A battery is changed through an opening in the flat steel deck of a greenhouse robot, and this part covers the opening. The opening is 410 mm across the robot and 184 mm along it. Two M4 threads in the deck lie 218 mm to either side of its centre and 2 mm ahead of it. Behind it stands the round foot of a robot arm, 173 mm across, whose centre is 193 mm behind the opening's centre. People may lean on the cover with about 200 N, and water drips on it. Five are needed a year.

Nothing here calls for a fold or a hinge, so the hatch is a flat plate of 2 mm DC01, laser-cut and powder-coated. A hand of 200 N in the middle bends it by about 0.7 mm over the 184 mm span.

It measures 460 x 206 mm with corners of 10 mm. At the sides it laps the deck by 25 mm, which gives the screws metal on both sides: their 4.5 mm holes sit 13 mm outside the opening and 12 mm inside the plate's edge.

The arm's foot limits it to the rear, where its near edge is 106.5 mm behind the opening's centre. The plate stops at 101 mm, so it lifts out past the foot with 5.5 mm to spare and still laps by 9 mm. At the front it laps by 13 mm. Two screws hold it, so a battery change starts quickly. There is no seal, so some water can creep under the edges.

The part in build123d (millimetres):

```python
"""Hatch, drawn where it sits on the robot: y runs to the rear, z up, and the opening's centre is at (0, 212, 464), on the deck's upper face."""

from collections import namedtuple
from itertools import groupby
from build123d import *

sheet = 2  # all covers are cut from one thickness; this one stays flat
deck_top = 464
hatch_size, hatch_y, hatch_screw_x = (460, 206), 210, 218
pitch_of = {3: 0.5, 4: 0.7, 5: 0.8, 6: 1, 8: 1.25, 10: 1.5, 12: 1.5, 20: 1.5}
clearance = {3: 3.4, 4: 4.5, 5: 5.5, 6: 6.6, 8: 9, 10: 11}
down = (0, 0, -1)
Bore = namedtuple("Bore", "at along d depth kind sink pitch", defaults=("plain", 0, 0))


def mouth(hole, below=0):
    """Where a screw's head bears at this hole, its shank pointing in."""
    return Location(Plane(Vector(hole.at) + Vector(hole.along) * below, z_dir=-Vector(hole.along)))


def drilled_depth(hole):
    """To where the drill's full diameter goes."""
    return hole.depth + {"blind": 2.5 * (hole.pitch or pitch_of.get(hole.d, 0)), "dowel": 0.6}.get(hole.kind, 0)


def drill_size(hole):
    if hole.kind in ("tapped", "blind"):
        return round(hole.d - (hole.pitch or pitch_of[hole.d]) + 0.001, 1)
    return round(hole.d - 0.2, 1) if hole.kind in ("reamed", "dowel") else hole.d


def drill(holes):
    """Cuts the holes in the part that is being built."""
    hanging = (Align.CENTER, Align.CENTER, Align.MAX)
    for _, same in groupby(holes, key=lambda h: h[2:]):
        same = list(same)
        h, core = same[0], drill_size(same[0]) / 2
        lead = 0 if h.kind == "seat" else 0.2
        with Locations(*[mouth(k, -lead) for k in same]):
            Cylinder(h.d / 2, h.depth + lead, align=hanging, mode=Mode.SUBTRACT)
            if h.sink:
                Cone(h.d / 2 - lead, h.sink / 2 + lead, (h.sink - h.d) / 2 + 2 * lead, align=hanging, mode=Mode.SUBTRACT)
            if h.kind in ("blind", "dowel"):
                Cylinder(core, drilled_depth(h) + lead, align=hanging, mode=Mode.SUBTRACT)
                with Locations((0, 0, -drilled_depth(h) - lead)):
                    Cone(0.1, core, 0.6 * (core - 0.1), align=hanging, mode=Mode.SUBTRACT)


def rounded_rectangle(width, height, radius, plane=Plane.XY):
    with BuildSketch(plane) as sketch:
        RectangleRounded(width, height, radius)
    return sketch.sketch


hatch_holes = [Bore((s * hatch_screw_x, hatch_y, deck_top + sheet), down, clearance[4], sheet) for s in (-1, 1)]

with BuildPart() as hatch:
    extrude(rounded_rectangle(*hatch_size, 10, Plane((0, hatch_y, deck_top))), sheet)
    drill(hatch_holes)

result = hatch.part
```
